One of the four arms that lift a desk riser's top, this one also locks the top at each height. From its lower pivot, and from its outer face there, the upper pivot is 298 mm along, where a brake washer touches the arm's outer face 14 mm further inboard; a crossbar end, tapped for two M6 screws at 29 mm pitch, sits 116 mm along and 12 mm inboard. Both pivots use pressed-in flanged bushes of 14 mm outside diameter, with the flange on the arm's outer face at the lower pivot and on its inner face at the upper. A 5.92 mm lock pin, 35 mm from the upper pivot, must enter closely at 10, 27, 44 and 61 degrees to the front of the arm's centreline and loosely at 15.2 degrees to the rear, and a fixed stop must be met 30 mm from that pivot on a radial face 55 degrees to the rear. The locked pin pushes with 1,420 N; folded, 610 N runs along the arm. We need 20,000 a year.

Three neighbours lie in three planes, so the arm is a strip with two inward offsets. With 5 mm strip, a 7 mm step puts its inner face on the crossbar's end, and a second 7 mm step reaches the brake washer.

I use S355, blanked, pierced and pressed, then powder coated with the bores masked. The strip is 25 mm wide. The pin's 1,420 N at 35 mm is 50 N m, which puts 167 N across the lower pivot. At the root of the head that gives 167 N x 256 mm / 521 mm³ = 82 MPa.

The head widens into a sector that holds all the pin holes. The four step holes are reamed to 6 mm, with 4.3 mm of metal between neighbours and 3.5 mm outside them. The folded hole is 6.6 mm, so the pin sits loose. A nose on the rear side has the radial face for the stop.

The crossbar holes are 6.2 mm, close on the screws. Until these are tightened, the arm can still shift 0.1 to 0.2 mm either way at each, and so turn on the bar by up to 0.8 degrees, which would put a step hole 0.5 mm off its pin. The screws must therefore be tightened with the lock pins on both sides of the riser home.

The model, in CadQuery:

```python
"""Left front arm."""

from math import acos, cos, degrees, radians, sin, tan
import cadquery as cq

POSE = 49
FOLDED, STEPS = 6.8, (32, POSE, 66, 83)
ARM_L, ARM_W, ARM_T, ARM_BEND_R = 298, 25, 5, 10
JOG, JOG_ANGLE = 7, 30
FRONT_JOGS = (19, 226)
FRONT_BAR_AT = 116
BAR_HOLE = 6.2  # close on the M6 screws, so that the two sides stay in step
LOCK_R, LOCK_DIP, SECTOR_RIM, HEAD_R = 35, 22, 6.5, 16  # lock sector
LOCK_HOLE, CATCH_HOLE = 6, 6.6  # H7 at the steps; wide when folded, so that the top rests on the base, not on the pin
NOSE_R, NOSE_ANGLE = 37, 55  # the sector's nose, which meets the stop pin
BUSH_D = 14
BUSH_WALL = 1
EYE_SINK = BUSH_D + 2 * BUSH_WALL
PORT_PITCH = 29


def polar(radius, angle, center=(ARM_L, 0)):
    """A point around the head, or around another center."""
    return center[0] + radius * cos(radians(angle)), center[1] + radius * sin(radians(angle))


def outline(*corners):
    """A strip from its corners, each (u, v) or (u, v, radius)."""
    strip = cq.Workplane("XY").polyline([corner[:2] for corner in corners]).close().extrude(2 * ARM_W, both=True)
    for u, v, radius in (corner for corner in corners if len(corner) == 3):
        strip = strip.edges("|Z").edges(cq.selectors.NearestToPointSelector((u, v, 0))).fillet(radius)
    return strip


def jogged(blank, jogs):
    """An arm along y from its lower pivot: the blank, stepped inward twice."""
    run, shift = JOG / tan(radians(JOG_ANGLE)), ARM_T * tan(radians(JOG_ANGLE / 2))
    tight, wide = ARM_BEND_R, ARM_BEND_R + ARM_T
    outside, inside = [(0, -ARM_W)], [(-ARM_T, -ARM_W)]
    for x, y in zip((0, -JOG), jogs):
        outside += [(x, y + shift / 2, wide), (x - JOG, y + run + shift / 2, tight)]
        inside += [(x - ARM_T, y - shift / 2, tight), (x - JOG - ARM_T, y + run - shift / 2, wide)]
    arm = outline(
        *outside, (-2 * JOG, ARM_L + ARM_W), (-2 * JOG - ARM_T, ARM_L + ARM_W), *reversed(inside)
    ).intersect(blank)
    for eye in (
        cq.Workplane("YZ"),
        cq.Workplane("ZY", origin=(-2 * JOG - ARM_T, ARM_L, 0)),
    ):  # eyes, chamfered under the bush's flange
        arm = arm.copyWorkplane(eye).cskHole(BUSH_D, EYE_SINK, 90, depth=2 * ARM_T)
    return arm


def make_right_front_arm():
    """Its head is the lock sector, with a hole for each step, a catch for the folded top, and a nose for the stop."""
    catch, *holes = (polar(LOCK_R, 180 + LOCK_DIP - angle) for angle in (FOLDED, *STEPS))
    nose, last = polar(NOSE_R, 180 + NOSE_ANGLE), 180 + LOCK_DIP - STEPS[-1]
    nose_root = polar(HEAD_R, 180 + NOSE_ANGLE)
    sweep = degrees(acos((HEAD_R - SECTOR_RIM) / LOCK_R))
    rim_r, rim_sweep = LOCK_R + SECTOR_RIM, STEPS[-1] - FOLDED
    sector = (
        cq.Workplane("YZ")
        .moveTo(*polar(rim_r, last))
        .threePointArc(polar(rim_r, last + rim_sweep / 2), polar(rim_r, last + rim_sweep))
        .lineTo(*nose)
        .lineTo(*nose_root)
        .threePointArc(
            polar(HEAD_R, (180 + NOSE_ANGLE + 360 + last - sweep) / 2),
            polar(HEAD_R, last - sweep),
        )
        .lineTo(*polar(SECTOR_RIM, last - sweep, holes[-1]))
        .threePointArc(polar(SECTOR_RIM, last - sweep / 2, holes[-1]), polar(rim_r, last))
        .close()
        .extrude(ARM_W, both=True)
    )
    blank = (
        cq.Workplane("YZ")
        .pushPoints([(ARM_L / 2, 0)])
        .slot2D(ARM_L + ARM_W, ARM_W)
        .extrude(ARM_W, both=True)
        .union(sector)
    )
    roots = [(ARM_L - LOCK_R - SECTOR_RIM, side * ARM_W / 2) for side in SIDES]
    for at in (*roots, nose, nose_root):
        blank = blank.edges("|X").edges(cq.selectors.NearestToPointSelector((0, *at))).fillet(4)
    bar_holes = [(FRONT_BAR_AT + side * PORT_PITCH / 2, 0) for side in SIDES]
    for points, diameter in ((holes, LOCK_HOLE), ([catch], CATCH_HOLE), (bar_holes, BAR_HOLE)):
        blank = blank.cut(
            cq.Workplane("YZ").pushPoints(points).circle(diameter / 2).extrude(ARM_W, both=True)
        )
    return jogged(blank, FRONT_JOGS)


SIDES = (-1, 1)

result = make_right_front_arm().mirror("YZ")
```
